- Closes one plain facet of a satellite's 18-sided cover and carries four solar modules, 0.26 kg together, on its outer face.
- Datum: x from the facet's centreline, y up from the baseplate's underside, z inward from the outer face.
- Baseplate's top face at y = 8 mm; underside of the cover's top at y = 480 mm.
- A post stands at each side. Its side face starts at x = ±87.5 mm in the outer plane and leans 10° toward the centreline as it runs 20 mm inward.
- The posts have holes for 4 mm rivets at y = 45, 200, 430 and 460 mm, 11.2 mm in along that face.
- A lug behind the skin has an M5 thread at x = 0, y = 55 mm.
- A copper strap round the rim lies on the outer face up to y = 19 mm and bonds the cover electrically to the baseplate.
- Module headers, within 22 mm circles, at (55.25, 246.75), (−31.25, 246.75), (31.25, 321.25) and (−55.25, 321.25).
- 10 g at launch, then vacuum and sun.
- 42 a year.

The panel has to be a flat bed for the modules and join two posts whose sides aren't square to it. A single 1 mm sheet of 5052-H32, cut by laser and bent on the brake, does both. Each long edge is bent through 100°, so its flange lies flat on the leaning post.

The flange ends about 19 mm deep, within the post's 20 mm. The rivet line is 8 mm from its free edge. The inside bend radius is 1 mm, equal to the thickness.

At 10 g, panel and modules press with about 52 N. A strip spanning 175 mm then sees 15 MPa, so 1 mm is enough without stiffeners.

Four 22 mm openings let the module headers through. A 5.5 mm hole takes the M5 screw that draws the skin onto its lug. Rivet holes are 4.1 mm. The panel is painted after bending, with its outer face masked up to y = 20 mm, because the copper strap needs bare metal there.

CAD program (CadQuery, mm):

```python
"""Side panel."""

from math import cos, radians, sin, tan
import cadquery as cq

FACETS, APOTHEM, HEIGHT = 18, 525, 483
STEP = 360 / FACETS
HALF = radians(STEP / 2)
CLEAR = {2: 2.4, 3: 3.4, 4: 4.5, 5: 5.5, 6: 6.6}
RIVET_PLAY = 0.1
POST_W = 10
POST_LINE = 521
POST_FACE = (APOTHEM - POST_W / 2 * sin(HALF)) / cos(HALF)
POST_RIVETS = (45, 200, 430, 460)
PANEL_T, PANEL_FLANGE, TOP_T = 1, 17, 3
PANEL_W = 2 * (POST_FACE * sin(HALF) - POST_W / 2 * cos(HALF))
BAND_SCREW_Z = 55
MODULE_W = 86
MODULE_GAP = 0.5
MODULE_PITCH = MODULE_W + MODULE_GAP
ARRAY_Z = 284
WINDOW_D = 22
WINDOWS = {4: (12, 37), 2: (20, 13), 1: (0, 13)}
PLATE_T = 8

POST_L = HEIGHT - TOP_T - PLATE_T


def make_side_panel():
    """x across the facet, y up from the baseplate's underside, z inward from the outer face."""
    bend = 90 + STEP / 2
    edge = PANEL_W / 2 - 2 * PANEL_T * tan(radians(bend / 2))
    high = PLATE_T + POST_L

    def on_bend(radius, angle, leg=0):
        """A point of the bend's section, at an angle from the sheet, and a leg further along the tangent."""
        a = radians(angle - 90)
        return (
            edge + radius * cos(a) - leg * sin(a),
            2 * PANEL_T + radius * sin(a) + leg * cos(a),
        )

    inner, outer = PANEL_T, 2 * PANEL_T
    half = (
        cq.Workplane("XZ", origin=(0, high, 0))
        .moveTo(0, 0)
        .lineTo(edge, 0)
        .threePointArc(on_bend(outer, bend / 2), on_bend(outer, bend))
        .lineTo(*on_bend(outer, bend, PANEL_FLANGE))
        .lineTo(*on_bend(inner, bend, PANEL_FLANGE))
        .lineTo(*on_bend(inner, bend))
        .threePointArc(on_bend(inner, bend / 2), (edge, PANEL_T))
        .lineTo(0, PANEL_T)
        .close()
        .extrude(POST_L)
    )

    flange_face = cq.Plane(origin=(PANEL_W / 2, 0, 0), xDir=(0, 1, 0), normal=(cos(HALF), 0, sin(HALF)))
    rivets = (
        cq.Workplane(flange_face)
        .workplane(offset=1)
        .pushPoints([(z, POST_FACE - POST_LINE) for z in POST_RIVETS])
        .circle((4 + RIVET_PLAY) / 2)
        .extrude(-4)
    )
    panel = half.cut(rivets).mirror("YZ", union=True)

    band_screw = cq.Workplane("XY").center(0, BAND_SCREW_Z).circle(CLEAR[5] / 2).extrude(PANEL_T)
    windows = (
        cq.Workplane("XY")
        .pushPoints([
            (-k * WINDOWS[4][0] + i * MODULE_PITCH / 2, ARRAY_Z + k * (WINDOWS[4][1] + MODULE_GAP / 2))
            for k in (-1, 1)
            for i in (-1, 1)
        ])  # behind its four modules
        .circle(WINDOW_D / 2)
        .extrude(PANEL_T)
    )
    return panel.cut(band_screw).cut(windows)


result = make_side_panel()
```
